Please design the main plate of a small four-wheel robot car. It is the whole frame: the drives hang under it, and the user's boards go on top. We need 10,000 a year.

Datum: centre of the plate, x across, y to the rear.

- Four drive brackets bear on the underside. Each takes three M3 x 10 screws, with 5.5 mm heads on top, at (±33, ±42), (±28, ±36) and (±28, ±48).
- Four deck posts, 4.5 mm across flats, stand on top at (±34, 28) and (±34, 56). Their M2.5 x 8 countersunk screws come from below, with 4.7 mm heads, and must enter the posts by at least 3 mm.
- The wheels' inner faces are at x = ±67.8.

Users need M3 and M2.5 fixing places at most 20 mm apart, over at least 100 x 120 mm. Motor leads come up near y = 0.

Loaded, the floor pushes each side with 6.8 N up and 5.4 N sideways, at x = ±80.5, 51.5 mm down. Indoor use, with falls from tables.

Fixing places all over the plate mean dozens of openings, so I mould it in ABS, which also takes a fall better than acrylic. Slots of 3.25 x 7.3 mm on a 14 mm grid, some across and some lengthwise, cover every bracket and post position as well as the user's own screws. The row at y = 0 lets the leads through.

The plate is 112 x 140 mm and stays 11.8 mm clear of the wheels. At 4 mm thick it leaves 3.7 mm of the M2.5 screw in the post. Pockets 1.1 mm deep on both faces leave a 1.8 mm floor, and ribs 5.8 mm wide that carry the 5.5 mm heads. Conical seats underneath take the countersunk heads.

Bending is 6.8 N x 80.5 mm + 5.4 N x 51.5 mm = 825 N mm. On the full-height ribs alone, 77 mm³, that is 11 MPa. Slots and walls taper from mid-thickness, so the mould needs only two halves.

CAD program (build123d, mm):

```python
"""Lower plate."""

from build123d import *
from build123d.topology import SkipClean

DRAFT = 1  # open walls of the mouldings
FINE_DRAFT = 0.6  # slots
GRID = 14
COLUMNS, PLATE_ROWS, DECK_ROWS = 8, 10, 4
PLATE_T, PLATE_CORNER, PLATE_EDGE = 4, 4, 0.4
POCKET, POCKET_CORNER, POCKET_DEPTH, POCKET_SLOPE, POCKET_BLEND = 8.2, 2, 1.1, 45, 0.5
SLOT_L, SLOT_W = 7.3, 3.25  # at the faces; 3.2 wide at the parting, it passes M3 and M2.5
DIMPLE_D, DIMPLE_DEPTH = 2.6, 0.3
DIMPLE_PITCH = 4 * GRID
DECK_Y = (PLATE_ROWS - DECK_ROWS) * GRID / 2
POST_PITCH_X, POST_PITCH_Y = 68, 2 * GRID
M25 = 2.5
SUNK_HEAD = 4.7
DOWN = (Align.CENTER, Align.CENTER, Align.MAX)
OVER = Rot(X=180)


def level(z):
    return Plane.XY.offset(z)


def plate_recesses(post_y, head_side, dimples):
    """The dimples on the ribs' crossings, and the seats under the four countersunk heads."""
    face, turn = head_side * PLATE_T / 2, (0 if head_side > 0 else 180, 0, 0)
    with BuildPart() as recesses:
        with Locations((0, post_y, face)), GridLocations(POST_PITCH_X, POST_PITCH_Y, 2, 2):
            Cone(M25 / 2, SUNK_HEAD / 2, (SUNK_HEAD - M25) / 2, rotation=turn, align=DOWN)
        with Locations((0, 0, face)), GridLocations(DIMPLE_PITCH, DIMPLE_PITCH, 2, dimples):
            Cone(DIMPLE_D / 2 - DIMPLE_DEPTH, DIMPLE_D / 2, DIMPLE_DEPTH, rotation=turn, align=DOWN)
    return recesses.part


rows = PLATE_ROWS
post_y = DECK_Y
head_side = -1
dimples = 2

with BuildPart() as pocket:
    with BuildSketch(level(PLATE_T / 2)):
        RectangleRounded(POCKET, POCKET, POCKET_CORNER)
    extrude(amount=-POCKET_DEPTH, taper=POCKET_SLOPE)
    fillet(pocket.edges().group_by(Axis.Z)[0], POCKET_BLEND)
with BuildPart() as slot:
    with BuildSketch(level(PLATE_T / 2)):
        SlotOverall(SLOT_L, SLOT_W)
    extrude(amount=-PLATE_T / 2, taper=FINE_DRAFT)
    mirror(about=Plane.XY)
pockets = [place * side for place in GridLocations(GRID, GRID, COLUMNS, rows) for side in (pocket.part, OVER * pocket.part)]
cross_slots = [place * slot.part for place in GridLocations(GRID, GRID, COLUMNS, rows - 1)]
long_slots = [place * Rot(Z=90) * slot.part for place in GridLocations(GRID, GRID, COLUMNS - 1, rows)]
with BuildPart() as plate, SkipClean():
    with BuildSketch():
        RectangleRounded(COLUMNS * GRID, rows * GRID, PLATE_CORNER)
    extrude(amount=PLATE_T / 2, both=True, taper=DRAFT)
    fillet(plate.edges().group_by(Axis.Z)[0] + plate.edges().group_by(Axis.Z)[-1], PLATE_EDGE)
    add(plate_recesses(post_y, head_side, dimples), mode=Mode.SUBTRACT)
    add(pockets + cross_slots + long_slots, mode=Mode.SUBTRACT)

result = plate.part
```
